- Holds a wire feeder behind the elbow of a welding robot.
- Datum: centre of four M6 threads in a flat pad on the elbow, 70 mm apart lengthwise and 40 mm across.
- Feeder: 5.0 kg with its cover, on a base of 200 x 100 mm. The base runs from 43 to 243 mm behind the datum, and from 63 mm right to 37 mm left.
- Its four screws sit in insulating bushes of 9 mm shank, 110 mm apart lengthwise and 64 mm across. Their centre is 165 mm behind the datum and 13 mm to the right.
- The feeder is at welding voltage and stands on a 3 mm insulating sheet. The bracket is earthed.
- The elbow swings fast and can run into its stops: allow 5 g.
- 600 needed a year.

The feeder hangs out behind its pad. Its middle is 108 mm behind the rear pad screws, so 5 g gives 5.0 × 49 × 0.108 ≈ 26 N m. A flat 3 mm plate would carry that, but it would bounce, and the wire feed with it.

One flange bent up along the left edge, 34 mm above the plate, raises the second moment of area from about 245 to over 30,000 mm⁴. It stands 6 mm clear of the live feeder.

So the bracket is one piece of 3 mm S235, laser-cut, bent once and powder-coated. It is 293 mm long, and its right and rear edges end flush with the feeder. The holes for the bushes are 9.2 mm, so the bushes centre in them and keep the screws off the steel. The free corners are rounded to 8 mm.

Powder insulates, and a plain screw head doesn't surely break through it, so a bracket coated all over would not surely be earthed. The coating is therefore masked on top for 14 mm across round the front right pad hole. That screw goes in dry, over a serrated M6 washer, and earths the bracket through its thread in the elbow. The bare rim left round the washer is painted over once the screw is tight.

CAD program (CadQuery, mm):

```python
"""Feeder bracket. x runs forward, y to the left and z up; the brief's datum lies at (-5, -3, 116)."""

import cadquery as cq

CLEARANCE = {3: 3.4, 4: 4.5, 5: 5.5, 6: 6.6, 8: 9, 10: 11, 12: 13.5, 16: 18}
FEEDER_PAD = 116
BUSH_PLAY = 0.2
FEEDER = (-248, -48, -66, 34, 240)  # back, front, right, left, top
FEEDER_SHEET = 3
INSULATING_BUSH = (9, 14, 2)
BRACKET_FRONT, BRACKET_SIDE, BRACKET_FLANGE, BRACKET_CORNER = 45, 40, 34, 8


def corners(centre, width, height):
    return cq.Workplane("XY", origin=centre).rect(width, height, forConstruction=True).vertices()


PAD_SCREWS = corners((-5, -3, FEEDER_PAD), 70, 40)  # the front right one earths the bracket: no powder on top for 14 mm across round its hole
FEEDER_SCREWS = corners(((FEEDER[0] + FEEDER[1]) / 2 - 22, (FEEDER[2] + FEEDER[3]) / 2, FEEDER_PAD), 110, 64)

back, _, right, _, _ = FEEDER
top = FEEDER_PAD + FEEDER_SHEET
radius = FEEDER_SHEET  # inside the bend
outside = BRACKET_SIDE + FEEDER_SHEET

bracket = (
    cq.Workplane("YZ", origin=(back, 0, 0))
    .moveTo(right, FEEDER_PAD)
    .lineTo(BRACKET_SIDE - radius, FEEDER_PAD)
    .tangentArcPoint((outside, top + radius), relative=False)
    .lineTo(outside, top + BRACKET_FLANGE)
    .lineTo(BRACKET_SIDE, top + BRACKET_FLANGE)
    .lineTo(BRACKET_SIDE, top + radius)
    .tangentArcPoint((BRACKET_SIDE - radius, top), relative=False)
    .lineTo(right, top)
    .close()
    .extrude(BRACKET_FRONT - back)
    .edges()
    .filter(lambda e: abs(e.Length() - FEEDER_SHEET) < 0.01)
    .fillet(BRACKET_CORNER)
    .cut(PAD_SCREWS.circle(CLEARANCE[6] / 2).extrude(FEEDER_SHEET))
    .cut(FEEDER_SCREWS.circle((INSULATING_BUSH[0] + BUSH_PLAY) / 2).extrude(FEEDER_SHEET))
)

result = bracket
```
